Each joint of our robot has a zero mark: a notch into which the sprung pin of a small M8 gauge cartridge drops. At four joints the cartridge needs an arm to hold it over the notch. Design one that serves all four; 6,000 a year.

From the middle of its mounting pad, with x toward the notch:

- Pad: 18 × 42 mm, long side across x.
- Threads: M5 at (0, ±6).
- Two 4 mm dowels, tight in the pad, at (0, ±14). Their spacing scatters by ±0.07.
- Cartridge: at (65, 0), its seat 8 mm above the pad, its cap 20 mm across.

Someone will kick it or take it off one day. After refitting, the zero must be where it was. There is no working load beyond the spring of the pin.

The arm must return to the same place after a knock, so position matters more than strength. It is a flat triangle, laser-cut from 8 mm mild steel. That thickness puts the cartridge's seat at the right height with no bend, and gives its M8 thread over six turns.

One dowel hole is reamed to 4 mm and locates the arm. The other is a slot 4 wide and 5 long, in line with the first. Two round holes would jam when the dowels' spacing is off by 0.07; the slot has 0.5 mm to give each way, yet none across, where it sets the angle. The cartridge is about 2.4 times as far from the first dowel as the slot is, so any play there would grow at the notch.

Holes, thread and slot are therefore machined in one set-up after cutting. Corners have radii of 6 at the dowels and 10 round the cartridge. It is powder-coated, with the dowel hole, slot and M8 thread plugged: a coat of 0.08 mm would close the 4 mm hole to 3.84.

The arm also fits upside down. Its round hole then sits on the other dowel, and the zero moves by the error in their spacing, up to 0.07 mm. The upper face, the one that shows the round hole at y = -14, is therefore marked TOP, in letters 5 mm high and engraved 0.3 deep, to show through the coat. They are milled in the same set-up as the holes, so that they always come on the right face.

CAD program (FreeCAD, mm):

```python
"""Gauge holder."""

import math

import FreeCAD as App
import Part
from FreeCAD import Vector

CLEARANCE = {3: 3.4, 4: 4.5, 5: 5.5, 6: 6.6, 8: 9, 10: 11, 12: 13.5, 16: 17.5, 20: 21, 24: 25}  # ISO 273
HOLDER_REACH, HOLDER_SHEET, HOLDER_SCREWS = 65, 8, [(0, -6), (0, 6)]
HOLDER_PINS = [(0, -14), (0, 14)]
HOLDER_DOWEL = (4, 16)
HOLDER_FLOAT = 0.5  # the first dowel locates the holder; the second clocks it in a slot as wide as itself, with this room at each end


def polar(r, angle):
    return r * math.cos(math.radians(angle)), r * math.sin(math.radians(angle))


def wraps(circles):
    """For a band drawn anticlockwise round the circles: each circle with the angles at which the band meets and leaves it."""
    leave = [math.degrees(math.atan2(v - y, u - x) - math.acos((r - s) / math.hypot(u - x, v - y))) for (x, y, r), (u, v, s) in zip(circles, [*circles[1:], circles[0]])]
    return [(*c, leave[k - 1], leave[k - 1] + (leave[k] - leave[k - 1]) % 360) for k, c in enumerate(circles)]


def banded(circles):
    """The face inside a band round the circles."""
    arcs = [[Vector(x, y, 0) + Vector(*polar(r, a), 0) for a in (meet, (meet + leave) / 2, leave)] for x, y, r, meet, leave in wraps(circles)]
    edges = []
    for k, arc in enumerate(arcs):
        edges.append(Part.LineSegment(arcs[k - 1][2], arc[0]).toShape())
        edges.append(Part.Arc(*arc).toShape())
    return Part.Face(Part.Wire(edges))


def prism(face, start, end):
    """Extrudes the face along Z."""
    return face.translated(Vector(0, 0, start)).extrude(Vector(0, 0, end - start))


def rod(d, start, end, point=(0, 0)):
    return Part.makeCylinder(d / 2, end - start, Vector(*point, start))


def sleeve(bore, d, start, end, point=(0, 0)):
    return rod(d, start, end, point).cut(rod(bore, start - 1, end + 1, point))


HOLDER_OUTLINE = [(*HOLDER_PINS[0], 6), (HOLDER_REACH, 0, 10), (*HOLDER_PINS[1], 6)]

# screws, dowel, mastering cartridge
HOLDER_WORK = [rod(CLEARANCE[5], -1, HOLDER_SHEET + 1, p) for p in HOLDER_SCREWS]
HOLDER_WORK.append(rod(HOLDER_DOWEL[0], -1, HOLDER_SHEET + 1, HOLDER_PINS[0]))
HOLDER_WORK.append(rod(8, -1, HOLDER_SHEET + 1, (HOLDER_REACH, 0)))

# dowel slot
x, y = HOLDER_PINS[1]
HOLDER_SLOT = prism(banded([(x, y + s * HOLDER_FLOAT, HOLDER_DOWEL[0] / 2) for s in (-1, 1)]), -0.5, HOLDER_SHEET + 1)

# TOP, in letters 5 high: upside down, the holder would be located by the other dowel
MARK_AT, MARK_DEPTH = Vector(30, 0, HOLDER_SHEET), 0.3
HOLDER_MARK = [
    # T and stem of P
    prism(banded([(-6.9, 2.1, 0.4), (-3.9, 2.1, 0.4)]), -MARK_DEPTH, 3),
    prism(banded([(-5.4, -2.1, 0.4), (-5.4, 2, 0.4)]), -MARK_DEPTH, 3),
    prism(banded([(3.9, -2.1, 0.4), (3.9, 2.1, 0.4)]), -MARK_DEPTH, 3),
    # O
    sleeve(3.4, 5, -MARK_DEPTH, 0.5),
    # bowl of P
    sleeve(1.4, 3, -MARK_DEPTH, 0.5, (5.1, 1)),
]

holder = prism(banded(HOLDER_OUTLINE), 0, HOLDER_SHEET)
for form in [*HOLDER_WORK, HOLDER_SLOT, *[mark.translated(MARK_AT) for mark in HOLDER_MARK]]:
    holder = holder.cut(form)

result = holder.removeSplitter()
Part.show(result)
```
